This shaft carries the motor's rotor in our largest joint drive and turns the gear's wave generator. It runs at up to 2,200 rpm with 12 N m. A slowly turning tube for cables, 38.1 mm thick, passes through it and must not touch.

Positions are in mm from the inner face of the front bearing, positive toward the gear:
- ball bearings 50 x 65 x 7, at 0 to 7 and -55.5 to -48.5; gear thrust comes both ways
- magnet ring, bonded, bore 53.06, at -41 to -3
- seal sleeve, bore 50, at 7 to 14
- wave generator, bore 48 with two flats 46.26 apart, at 14 to 35.5, then an M46 x 1 nut, 6 thick
- brake disc at -63.8 to -59.8 and encoder ring at -93.6 to -85.6, bored 49.06 and 49.04, with flats 47.56 apart.

Greased at the gear end, dry at the other. 800 a year.

The cable tube decides the bore: 40 mm leaves 0.95 mm all round. What remains is a thin sleeve, so I turn it from tempered 42CrMo4, which needs no hardening that could warp it. Even a plain 46.2 mm sleeve, no thicker than the shaft across its flats, would see only 1.4 MPa from 12 N m.

The middle is 53 mm thick and 48.5 long. It carries the magnets, and its two ends are the shoulders that take gear thrust into either bearing. From there the diameters only fall: 50.012 for a light press in the bearings, 47.99 for the wave generator, then the thread. Everything slides on from its own end, and one nut clamps generator, sleeve and front bearing together.

Flats are milled at both ends. Those for the generator are only 0.9 mm deep, because it has to slide on over the M46 thread. The tail's flats are 34 mm long and serve both brake disc and encoder ring. Only the seats are ground.

The model, in build123d:

```python
"""Rotor shaft 50. The inner face of the front bearing lies at z = -50.5, and +z points toward the gear."""

from dataclasses import dataclass
from functools import cache
from math import cos, hypot, radians, sin
from build123d import *

PILOT_PLAY = 0.04
GEAR_PLAY = 0.01  # of the ground pilots that centre the three parts of a gear
BEARING_PRESS = 0.012  # k5 seats
CAP_HEAD = {3: 5.5, 4: 7, 5: 8.5, 6: 10, 8: 13, 10: 16, 12: 18, 14: 21}  # ISO 4762


@dataclass(frozen=True)
class Bolts:
    """A circle of screws, set half a step off the x axis, or in two rows about the y axis if they stand `crowded` degrees apart."""
    circle: float
    count: int
    d: int
    length: int
    crowded: float = 0

    @property
    def spots(self):
        if self.crowded:
            return tuple(polar(self.circle / 2, side + (k + 0.5 - self.count / 4) * self.crowded) for side in (90, 270) for k in range(self.count // 2))
        return tuple(polar(self.circle / 2, (k + 0.5) * 360 / self.count) for k in range(self.count))


GEAR_EFFICIENCY = 0.8
ROTOR_NUT_T = 6
SEAM_SEAL_SECTION = 2.5
BALL_BEARING_WIDTH = 7
MOTOR_BACK_WALL = 9.5
SENSOR_SPIGOT = 1.5
STANDOFF_LONG = 12
STANDOFF_SHORT = 8
BOARD_T = 1.6
CARRIER_T = 4.76
TUBE_STOP = 1.5


@dataclass(frozen=True)
class Rear:
    """Board, encoder rings, tube carrier and cable bracket behind a motor."""
    name: str
    board_d: float
    board_hole: float
    bush_seat: float
    standoff_circle: float
    ring_d: float
    pole_pairs: int  # of a ring's master track; its nonius track has one fewer
    bundle_room: float


LARGE = Rear("large", board_d=98, board_hole=42, bush_seat=42, standoff_circle=84, ring_d=65, pole_pairs=64, bundle_room=6.5)


class Drive:
    """One size of joint cartridge. z = 0 is the ledge that it sits on, and +z points to the output."""

    def __init__(self, **sizes):
        vars(self).update(sizes)
        self.case_d = self.bearing_d + 3
        self.skirt_bore = self.bearing_d + 2 * SEAM_SEAL_SECTION
        self.rated = round(self.motor_torque * self.ratio * GEAR_EFFICIENCY)  # the peak is the gear's
        self.bearing_top = self.case_t + self.bearing_w
        self.seam_seal = self.case_t + self.bearing_w / 2 - 1
        self.collar_d = self.case_bolts.circle - CAP_HEAD[self.case_bolts.d] - 1
        self.tie_bolts = Bolts(self.case_bolts.circle, 2, *self.tie_screw)
        self.hub_top = self.bearing_top + self.retainer_t + self.case_bolts.d
        self.hub_face = self.hub_top - SENSOR_SPIGOT
        self.output = self.hub_top + 1 + self.sensor_t
        self.spline_bottom = self.flex_face - self.gear_length
        self.spline_top = self.spline_bottom + self.spline_w
        self.shield_top = self.spline_bottom + 2.5
        self.wave_bottom = self.shield_top + 1
        self.shaft_tip = self.spline_top + ROTOR_NUT_T
        self.motor_face = self.spline_bottom - self.shield_t
        self.front_bearing = self.spline_bottom - 3.5 - BALL_BEARING_WIDTH
        self.stator_top = self.motor_face - 2.5
        self.stator_bottom = self.stator_top - self.stator_length
        self.motor_floor = self.stator_bottom - 1.5
        self.rear_bearing = self.motor_floor - BALL_BEARING_WIDTH
        self.motor_back = self.motor_floor - MOTOR_BACK_WALL
        self.lead_level = self.motor_floor - 2.5
        self.brake_back = self.motor_back - self.brake_w
        self.shaft_end = self.brake_back - 9
        self.board_level = self.brake_back - STANDOFF_LONG
        self.board_back = self.board_level - BOARD_T
        self.carrier_back = self.board_back - STANDOFF_SHORT - CARRIER_T
        self.tube_top, self.tube_end = self.hub_face - TUBE_STOP, self.carrier_back + 1.2
        self.flex_floor = self.flex_face - self.boss_t
        self.wave_seat, self.rotor_seat, self.tail_d = self.shaft_d - 2, self.shaft_d + 3, self.shaft_d - 1
        self.tail_flats, self.wave_flats = self.tail_d - 1.5, self.shaft_thread + 0.2
        self.wave_span = self.wave_bottom - 0.5, self.spline_top - 2 * self.shaft_pitch
        self.heads_bore = max(self.stator_bore + 2, self.ball_d + 7)
        self.tube_journal = self.tube_d - PILOT_PLAY
        self.gauge_radius = (self.sensor_ring + self.sensor_rim - 2) / 4


SIZE_50 = Drive(
    name="50", ratio=160, motor_torque=10, rpm=2200, amps=8.2, peak=1530, brake_torque=12, brake_amps=0.7, rear=LARGE,
    bearing_d=204, bearing_split=164, bearing_bore=140, bearing_w=25, case_t=8, pilot_d=174, retainer_t=4,
    land_d=150, seal_d=170, seal_w=8, nut_d=130, flex_face=24, gear_length=64, flex_d=127, boss_d=80, boss_t=8, clamp_d=83, clamp_t=5, clamp_edge=2.5,
    spline_d=170, spline_w=25, shield_t=5, motor_flange=8, motor_d=135, stator_d=126, stator_bore=80, stator_length=50,
    shaft_d=50, shaft_bore=40, shaft_thread=46, shaft_pitch=1, sleeve_d=55, shaft_seal_d=63, ball_bearing="6810", ball_d=65,
    plug="Mega-Fit 2x2", socket=(14, 15, 14), earth_angle=35, lead_angle=-90, brake_d=104, brake_w=25, tube_stock=38.1, tube_d=37.5, tube_bore=32,
    sensor_d=176, sensor_t=20, sensor_ring=114, sensor_rim=136, spoke=8, dowel=8, link_wall=14, ledge_depth=28,
    case_bolts=Bolts(190, 12, 8, 55), tie_screw=(5, 35), spline_bolts=Bolts(150, 12, 8, 50), flex_bolts=Bolts(60, 8, 14, 30),
    sensor_bolts=Bolts(94, 12, 10, 35), link_bolts=Bolts(156, 12, 10, 30), brake_bolts=Bolts(92, 3, 5, 25),
    grams=dict(outer=1850, inner=1100, spline=1650, flex=470, wave=950, stator=2650, rotor=735, brake=1090, disc=75, ball=52))
ON_FLOOR = (Align.CENTER, Align.CENTER, Align.MIN)


def polar(radius, angle):
    return radius * cos(radians(angle)), radius * sin(radians(angle))


def chamfered(outline):
    """(radius, z) points of a turned outline of (diameter, z) corners; a third number chamfers that corner."""
    points = []
    for k, (d, z, *edge) in enumerate(outline):
        for other in (outline[k - 1], outline[(k + 1) % len(outline)]) if edge else ():
            share = edge[0] / hypot((other[0] - d) / 2, other[1] - z)
            points.append(((d + (other[0] - d) * share) / 2, z + (other[1] - z) * share))
        if not edge:
            points.append((d / 2, z))
    return points


def half_section(outline):
    return Face(Wire.make_polygon([(r, 0, z) for r, z in chamfered(outline)]))


def rotor_shaft(s):
    journal, seat, (low, high) = s.shaft_d + BEARING_PRESS, s.wave_seat - GEAR_PLAY, s.wave_span
    return [(s.shaft_bore, s.shaft_end, 0.3), (s.tail_d, s.shaft_end, 0.3), (s.tail_d, s.rear_bearing - 1), (journal, s.rear_bearing), (journal, s.motor_floor),
            (s.rotor_seat, s.motor_floor, 0.3), (s.rotor_seat, s.front_bearing, 0.3), (journal, s.front_bearing), (journal, low, 0.3), (seat, low),
            (seat, high - (s.wave_seat - s.shaft_thread) / 2), (s.shaft_thread, high), (s.shaft_thread, s.shaft_tip, 0.3), (s.shaft_bore, s.shaft_tip, 0.3)], []


@cache
def make_rotor_shaft(s):
    with BuildPart() as shaft:
        revolve(half_section(rotor_shaft(s)[0]), Axis.Z)
        with Locations(*[(0, side * (s.tail_flats / 2 + 2), s.shaft_end) for side in (-1, 1)]):  # flats for brake disc and encoder ring
            Box(s.tail_d, 4, s.motor_back - s.shaft_end, align=ON_FLOOR, mode=Mode.SUBTRACT)
        with Locations(*[(0, side * (s.wave_flats / 2 + 2), s.wave_span[0]) for side in (-1, 1)]):  # flats for the wave generator
            Box(s.wave_seat, 4, s.spline_w, align=ON_FLOOR, mode=Mode.SUBTRACT)
    return shaft.part


result = make_rotor_shaft(SIZE_50)
```
